The roller that sets a flail mower's cutting height needs a stub shaft at each end. The roller is a tube with a 20 mm thick steel disc inside each end, and the disc can be bored to suit.

Distances run outward from the disc's inner face:
- disc: 0 to 20 mm
- inner ring of a flange bearing, 20 mm bore, held by a set screw: 34.7 to 65.7 mm, its balls at 54 mm
- face of the bearing's bracket, which doesn't turn: 68 mm.

The roller carries about 3.3 kN. On rough ground one end may take it all, and the shaft turns under that load. The joint to the disc must last as long as the roller. Soil, wet grass and stones surround it. 200 a year.

Because the shaft turns under its load, every turn bends it both ways, and fatigue decides. The danger point is where the 20 mm journal begins.

The body is 35 mm thick and passes right through the disc, standing out 10 mm inside, so it can be welded on both faces. S355 welds well. The shoulder lies at 31 mm, 11 mm beyond the disc, which keeps the outer weld and its heat away from the journal.

From the shoulder to the bearing's balls is 23 mm. With all 3.3 kN on one end the moment is 76 Nm, and 20 mm of steel sees 97 MPa. With the load shared it is half. A 2 mm fillet eases the corner, and the bearing's ring starts 3.7 mm from the shoulder, clear of it.

The journal ends at 66 mm, 2 mm short of the bracket. The piece is turned from bright bar. The journal stays unpainted only where the bearing's ring sits, from 34 mm outward. The fillet is painted, because in wet soil rust pits would start a fatigue crack there.

CAD program (FreeCAD, mm):

```python
"""Ground shaft. One at each end of the roller, along z from its disc's inner face. It is welded on both sides of the disc, clear of the journal's fillet"""

import FreeCAD as App
import Part
from FreeCAD import Vector

CHAMFER = 0.8  # lead-in on turned pieces
HOOD_HALF = 629
GROUND_HALF = 575
GROUND_SHAFT_D = 20
GROUND_DISC_T, GROUND_DISC_INSET, GROUND_SEAT_D, GROUND_SHOULDER, GROUND_FILLET = 20, 6, 35, 580, 2
GROUND_BRACKET_T = 12

GROUND_DISC_AT = GROUND_HALF - GROUND_DISC_INSET - GROUND_DISC_T

shoulder, end = GROUND_SHOULDER - GROUND_DISC_AT, HOOD_HALF - GROUND_BRACKET_T - 2 - GROUND_DISC_AT
journal_r = (GROUND_SHAFT_D - 0.02) / 2

seat = Part.makeCylinder(GROUND_SEAT_D / 2, shoulder + 10, Vector(0, 0, -10))
journal = Part.makeCylinder(journal_r, end - shoulder, Vector(0, 0, shoulder))
part = seat.fuse(journal).removeSplitter().Solids[0]


def is_root(edge):
    """Whether the circle is the inner corner between journal and shoulder."""
    return abs(edge.CenterOfMass.z - shoulder) < 1e-4 and abs(edge.Curve.Radius - journal_r) < 1e-4


# proud edges are chamfered
proud = [e for e in part.Edges if isinstance(e.Curve, Part.Circle) and not is_root(e)]
part = part.makeChamfer(CHAMFER, proud)

root = [e for e in part.Edges if isinstance(e.Curve, Part.Circle) and is_root(e)]
part = part.makeFillet(GROUND_FILLET, root)

result = part
Part.show(result)
```
